- Plain bearing for the pivot of a grab's jaw. Two go into each hub, one from each end.
- Hub: 104 mm long, 116 mm outside, bored 92 mm. Grease enters at the middle of its length.
- Pin: stainless steel, 79.8 mm, fixed.
- Beside the hub: 9 mm to the fixed boss at each end, of which a 3 mm stack of shim rings, 80 × 100 mm, takes a part. The hub must not rub on the shims.
- Motion: 72 degrees to and fro, slowly, a few times an hour.
- Load: 55 kN on each bush when a log jams.
- Surroundings: silty water down to 20 m, and no seals. Grease has to drive the silt out at the ends.
- Quantity: 48 a year.

Slow swinging under high load, in silt, suits greased bronze on a stainless pin. I turn the bush from phosphor bronze, which needs no coating in water.

The bore is 80 mm and 50 mm long, so a jam presses with 55,000 / (80 × 50) = 14 MPa, which is moderate for bronze at this speed. The pin is 0.2 mm smaller than the bore. Pressing the bush into the hub closes the bore by less than 0.1 mm, so over 0.1 mm stays free for turning and for the grease.

The body is 92.1 mm outside, a press fit in the 92 mm hub, and 44.5 mm long. Two of them leave 104 - 89 = 15 mm free in the middle of the hub. That ring-shaped room takes the grease from the nipple and feeds both bushes. The grease can only leave along the pin and out at the ends, and it takes the silt with it.

A flange, 112 mm across and 5.5 mm thick, stops the bush against the hub and keeps the hub's steel off the shims. With 3 mm of shims it leaves 0.5 mm of play in the 9 mm gap.

The part in CadQuery (millimetres):

```python
"""Jaw bush."""

import cadquery as cq

PIVOT_D = 80
FLANGE_D, FLANGE_LENGTH = 112, 5.5
BODY_D, BODY_LENGTH = 92.1, 44.5
EDGE = 1  # lead-in chamfers on ends and shoulders

result = (
    cq.Workplane("XY")
    .circle(FLANGE_D / 2)
    .extrude(FLANGE_LENGTH)
    .edges("%CIRCLE")
    .chamfer(EDGE)
    .faces(">Z")
    .workplane()
    .circle(BODY_D / 2)
    .extrude(BODY_LENGTH)
    .faces(">Z")
    .workplane()
    .hole(PIVOT_D)
    .faces(">Z")
    .edges()
    .chamfer(EDGE)
    .faces("<Z")
    .edges(cq.selectors.RadiusNthSelector(0))
    .chamfer(EDGE)
)
```
